Two side brushes of a floor robot each have a small gearbox, 200,000 a year, and this is its upper half, which also holds the motor. From the brush's axis, with z from the floor, the shafts stand at x 0, 16.5 and 33. The lower case has round ends of radius 16.5, a wall of 1.6 and its rim at z 26. The brush gear's upper journal, 3.45 across, ends at z 27.4 and pushes sideways with up to 12 N when the brush jams. The middle gear ends at z 24.2, and its 2 mm pin nominally at 26.9. The motor, 32 across, stands on top at x 33, with a 6.2 pilot and two M2.5 holes 22 apart across the line, 3.2 deep; its screws are 4 long. Case screws of 2.2 sit at (0, ±18.2), and chassis bosses for 2.9 screws end at z 26 at (27, ±20.8).

Acetal lets the cover be its own bearing. The brush gear's journal runs straight in a 3.7 mm hole, and 12 N over 3.45 x 1.9 mm is only 1.8 MPa, so no bush is needed.

The cover is a moulded plate 1.8 thick in the case's outline. Two ears take the case screws, and two wider ones lie on the chassis bosses, so that the mounting screws clamp the plate itself. A lip 1 deep centres it in the case.

A 5 mm post reaches down to 0.2 above the middle gear and steadies its pin. The hole goes right through, so a long pin does no harm, and the motor's rim overlaps it and keeps the pin in.

A 6.3 mm hole takes the motor's pilot. The seats of the motor screws are sunk by 0.4, which leaves 1.4 of plate and 2.6 of thread in the motor. The shape is symmetrical about the line of shafts, so it fits both sides of the robot.

CAD program (build123d, mm):

```python
"""Brush cover."""

from math import radians, tan
from build123d import *

SIDES = (1, -1)  # +y and -y of the line of shafts
WALL = 1.8
DRAFT = 0.6
CLEAR_29 = 3.2
CLEAR_22 = 2.4
PIN_SLIP = 2.06
LEAD_IN = 0.4
EAR_D = 5.4
MOTOR_HOLES = 22.0
MOTOR_PILOT_D = 6.2
SPOT_D, SPOT_DEPTH = 5.2, 0.4  # seats of the motor's screws, which then engage 2.6; their thread lock is a dry nylon patch
BRUSH_MODULE = 0.5
BRUSH_PINION = 10
BRUSH_GEAR = 56
BRUSH_STEP = BRUSH_MODULE * (BRUSH_PINION + BRUSH_GEAR) / 2
BRUSH_CASE_R = 16.5
BRUSH_CASE_Z = 26.0
BRUSH_CLUSTER_Z = 17.7
BRUSH_EARS, BRUSH_MOUNTS = [(0, s * 18.2) for s in SIDES], [(27, s * 20.8) for s in SIDES]


def lean(height, angle=DRAFT):
    return height * tan(radians(angle))


class Pad(BasePartObject):
    """A sketch, extruded with draft."""

    def __init__(self, sketch, z0, z1, draft=DRAFT, mode=Mode.ADD):
        solids = [Solid.extrude(face.moved(Pos(0, 0, z0)), (0, 0, z1 - z0)) for face in sketch.faces()]
        if draft:
            root = Plane((0, 0, z0), z_dir=(0, 0, z1 - z0))
            solids = [s.draft([f for f in s.faces() if abs(f.normal_at().Z) < 0.5], root, draft) for s in solids]
        super().__init__(Compound(solids), mode=mode)


class Post(BasePartObject):
    """A round boss, pin or hole."""

    def __init__(self, d, z0, z1, draft=DRAFT, mode=Mode.ADD):
        root, height = Plane((0, 0, z0), x_dir=(1, 0, 0), z_dir=(0, 0, z1 - z0)), abs(z1 - z0)
        solid = Solid.make_cone(d / 2, d / 2 - lean(height, draft), height, root) if draft else Solid.make_cylinder(d / 2, height, root)
        super().__init__(solid, mode=mode)


class Bore(Post):
    """A plain hole, left by a straight core pin."""

    def __init__(self, d, z0, z1):
        super().__init__(d, z0, z1, 0, Mode.SUBTRACT)


class Seat(BasePartObject):
    """A plain hole with a lead-in at its mouth, z0."""

    def __init__(self, d, z0, z1, lead=LEAD_IN):
        section = [(0, z0), (d / 2 + lead, z0), (d / 2, z0 + (lead if z1 > z0 else -lead)), (d / 2, z1), (0, z1)]
        super().__init__(Solid.revolve(Plane.XZ * outline(section).face(), 360, Axis.Z), mode=Mode.SUBTRACT)


def outline(points):
    with BuildSketch() as sketch:
        Polygon(*[p[:2] for p in points], align=None)
        for x, y, r in (p for p in points if len(p) > 2):
            fillet(sketch.vertices().sort_by_distance((x, y, 0))[0], r)
    return sketch.sketch


def bar(a, b, width):
    """A web with round ends from a to b."""
    with BuildSketch() as sketch:
        SlotCenterPoint(((a[0] + b[0]) / 2, (a[1] + b[1]) / 2), b, width)
    return sketch.sketch


def brush_case_outline(inset):
    return bar((0, 0), (2 * BRUSH_STEP, 0), 2 * (BRUSH_CASE_R - inset))


top = BRUSH_CASE_Z + WALL
with BuildPart() as cover:
    with BuildSketch(Plane.XY.offset(BRUSH_CASE_Z)):
        add(brush_case_outline(0))
        add(bar(*BRUSH_EARS, EAR_D))
        add(bar(*BRUSH_MOUNTS, 7.4))
    extrude(amount=WALL)
    Pad(brush_case_outline(1.75), BRUSH_CASE_Z, BRUSH_CASE_Z - 1, 5)
    Pad(brush_case_outline(2.85), BRUSH_CASE_Z, BRUSH_CASE_Z - 1, 0, Mode.SUBTRACT)
    Post(7, BRUSH_CASE_Z, BRUSH_CASE_Z - 1.3, 0)
    Seat(3.7, BRUSH_CASE_Z - 1.3, top)
    with Locations((BRUSH_STEP, 0)):
        Post(5, BRUSH_CASE_Z, BRUSH_CLUSTER_Z + 6.7, 0)
        Seat(PIN_SLIP, BRUSH_CLUSTER_Z + 6.7, top, 0.5)  # open, for a pin of any length; the motor's rim shuts it in
    with Locations((2 * BRUSH_STEP, 0)):
        Seat(MOTOR_PILOT_D + 0.1, top, BRUSH_CASE_Z, 0.3)
        with Locations((0, MOTOR_HOLES / 2), (0, -MOTOR_HOLES / 2)):
            Bore(2.8, BRUSH_CASE_Z, top)
            Bore(SPOT_D, BRUSH_CASE_Z, BRUSH_CASE_Z + SPOT_DEPTH)
    for places, d in ((BRUSH_EARS, CLEAR_22), (BRUSH_MOUNTS, CLEAR_29)):
        with Locations(*places):
            Bore(d, BRUSH_CASE_Z, top)

result = cover.part
```
